Two cameras on a lunar rover measure distance as a stereo pair, so their lenses must keep their spacing and direction through vibration and cold. This part holds both behind the rover's front plate. Four are needed a year.

Datum: midway between the lenses, x across, in mm. The lenses sit at x ±27 with 16 mm barrels pointing forward. Each camera body is 26 wide, 22 high and 8 deep, weighs 18 g with its lens, and takes four M2 × 12 screws from behind on a 20 × 14 pattern.

The front plate is aluminium, 3 thick. It has 17 mm lens openings, countersunk holes for M3 × 8 screws at x ±8, and holes for 3 mm dowels, 8 long, at x ±43, all on the lens line. Screw tips stand out of its back at x 0 and ±70, 13.5 above and 19.5 below that line.

Stereo accuracy depends on two lenses staying parallel at a fixed distance. The bores set their spacing. Their direction comes from the bar's flat rear face, against which the camera bodies are screwed, since the room round a barrel would let it tilt by about 1° in its bore. So both bores and that face are cut in one piece and in one set-up. The bar is milled from aluminium 6061-T6, which shrinks in the cold just as the aluminium front plate does.

It is 6 mm thick. The M2 screws have 4 mm left after the camera body, and the M3 screws and the dowels reach 5 mm in, so none comes out on the far side.

The lens seats are 16.1 mm, 0.05 mm of room a side round the barrels. A height of 22 mm leaves 2.95 mm of metal above and below them and clears the screw tips 13.5 mm above the lens line by 1 mm.

The length of 96 mm takes in the dowels, which are pressed into 2.98 mm holes just outside the camera bodies. Two M3 threads between the lenses draw the bar against the plate.

The model, in build123d:

```python
"""Camera bar. z = 0 is the face against the front plate, and z points forward; the cameras sit on the face at z = -6."""

from build123d import *

DOWEL_PRESS = 2.98
CAMERA_X = 27
CAMERA_Z = 37.5
LENS_D = 16
BAR = (96, 22, 6)
BAR_SCREW_X, BAR_DOWEL_X = 8, 43
CAMERA_HOLES = (20, 14)
BREAK = 0.3  # chamfer on the front edges of the lens seats
DOWN = (Align.CENTER, Align.CENTER, Align.MAX)


def corners(size, x=0, y=0):
    return [(x + i * size[0] / 2, y + j * size[1] / 2) for i in (-1, 1) for j in (-1, 1)]


CAMERA_SCREWS = [p for s in (-1, 1) for p in corners(CAMERA_HOLES, s * CAMERA_X)]


def bore(places, d, depth, lead=0):
    with Locations(*places):
        Cylinder(d / 2, depth, align=DOWN, mode=Mode.SUBTRACT)
        if lead:
            Cone(d / 2, d / 2 + lead, lead, align=DOWN, mode=Mode.SUBTRACT)


OPENINGS = [(-CAMERA_X, CAMERA_Z), (CAMERA_X, CAMERA_Z)]
BAR_SCREWS = [(-BAR_SCREW_X, CAMERA_Z), (BAR_SCREW_X, CAMERA_Z)]
BAR_DOWELS = [(-BAR_DOWEL_X, CAMERA_Z), (BAR_DOWEL_X, CAMERA_Z)]

with BuildPart() as bar:
    with BuildSketch():
        RectangleRounded(BAR[0], BAR[1], 3)
    extrude(amount=-BAR[2])
    bore([(x, 0) for x, _ in OPENINGS], LENS_D + 0.1, BAR[2], BREAK)
    bore([(x, 0) for x, _ in BAR_SCREWS], 3, BAR[2])
    bore([(x, 0) for x, _ in BAR_DOWELS], DOWEL_PRESS, BAR[2])
    bore(CAMERA_SCREWS, 2, BAR[2])

result = bar.part
```
